Spray liquid at 3 bar enters this part from a hose and leaves it through a nozzle tube below; the part hangs upright under a drone's motor and holds the nozzle in place. Measured down from its top, it stands 18 mm deep in a socket with a 19.2 mm bore and is held by an M4 cross screw, which enters at 9 mm from the side away from the arm; the hose's stem, with a 7 mm long M6 thread and an 11 mm sealing ring, enters from the arm's side at 32 mm; and the nozzle tube, 12.7 mm outside, starts at 147 mm, goes in 20 mm deep, and is turned to its angle and held by an M3 set screw at 161 mm, also on the arm's side. It lives in pesticide mist and brushes against crops, and 4,000 are needed a year.

Bright 6061-T6 bar of 19.05 mm fits the socket without turning its outside. Paint would protect only that outside: it doesn't reach the bore, which carries the same liquid, and a coat 0.08 mm thick would take up the socket's 0.15 mm of play. So the machined tube gets sealed anodising, 15 µm thick, inside and out: the bath flows through the bore and the inlet, and the layer adds only about 0.015 mm to the diameter. Copper and strongly alkaline sprays still attack that, so the tube must be flushed with water after use.

A 12 mm bore comes up from the lower end and stops where its point breaks into the inlet. Above the inlet the tube therefore stays solid and gives the M4 cross screw a full thread. No plug is needed to close the bore.

The stem's ring needs a flat. Cut 7.7 mm from the axis, the flat is 11.2 mm wide, just enough for the 11 mm ring.

At the lower end the bore opens to 12.8 mm for 20 mm. The nozzle tube is bonded there and stops on the shoulder, which makes the part 167 mm long. The wall round this seat is 3.1 mm, or six turns of the M3 thread.

The flat and all three threads are cut from the same side, so one clamping on the mill does them. The M4 thread runs right through, to meet its screw on the far side.

The model, in CadQuery:

```python
"""Drop tube. Solid at its top, which takes the inlet's thread and the screw that holds it in the mount."""

import cadquery as cq

PITCH = {3: 0.5, 4: 0.7, 5: 0.8, 6: 1.0}
DROP_SCREW_AT = 9
DROP_D, DROP_BORE, DROP_L = 19.05, 12, 167  # 3/4 inch stock bar; anodised 0.015 thick and sealed, inside and out
INLET_DROP, INLET_FLAT, INLET_FLAT_L, STEM_THREAD = 32, 7.7, 14.287, 7
NOZZLE_TUBE_IN = 20
NOZZLE_SEAT = 12.8
AIM_SCREW_AT = 6


def hole(at, along, d, depth, tap=None, tap_depth=0):
    """The cutter for a hole: the depth is that of the drill's point, and threads stand at their major diameter."""
    point = 0.3 * d
    if tap:
        steps = [(-1, tap / 2), (tap_depth, tap / 2), (tap_depth, d / 2)]
    else:
        steps = [(-1, d / 2)]
    return (
        cq.Workplane(cq.Plane(origin=at, xDir=along, normal=(0, 1, 0)))
        .polyline([(-1, 0), *steps, (depth - point, d / 2), (depth, 0)])
        .close()
        .revolve(360, (0, 0, 0), (1, 0, 0))
    )


def tapped(at, along, size, depth, through=False):
    """A tapped hole; a blind one is drilled three pitches deeper than its thread."""
    pitch = PITCH[size]
    drill_depth = depth + 3 * pitch + (size if through else size / 3)
    return hole(at, along, round(size - pitch, 1), drill_depth, size, depth + 2 * pitch * through)


UP = (0, 0, 1)
DROP_WAY = hole((0, 0, -DROP_L), UP, DROP_BORE, DROP_L - INLET_DROP)  # its point breaks into the inlet
DROP_HOLES = [
    tapped((-INLET_FLAT, 0, -INLET_DROP), (1, 0, 0), 6, STEM_THREAD + 1),
    tapped((-DROP_D / 2, 0, -DROP_SCREW_AT), (1, 0, 0), 4, DROP_D, through=True),
    tapped((-DROP_D / 2, 0, AIM_SCREW_AT - DROP_L), (1, 0, 0), 3, (DROP_D - NOZZLE_SEAT) / 2, through=True),
]

tube = cq.Workplane("XY").circle(DROP_D / 2).extrude(-DROP_L).edges("%CIRCLE").chamfer(0.5)

# a flat for the stem's sealing ring
flat = (
    cq.Workplane("XY")
    .box(DROP_D, DROP_D, INLET_FLAT_L)
    .translate((-INLET_FLAT - DROP_D / 2, 0, -INLET_DROP))
)
seat = cq.Workplane("XY", origin=(0, 0, -DROP_L)).circle(NOZZLE_SEAT / 2).extrude(NOZZLE_TUBE_IN)
tube = tube.cut(flat).cut(seat)

for cutter in [DROP_WAY, *DROP_HOLES]:
    tube = tube.cut(cutter)

result = tube
```
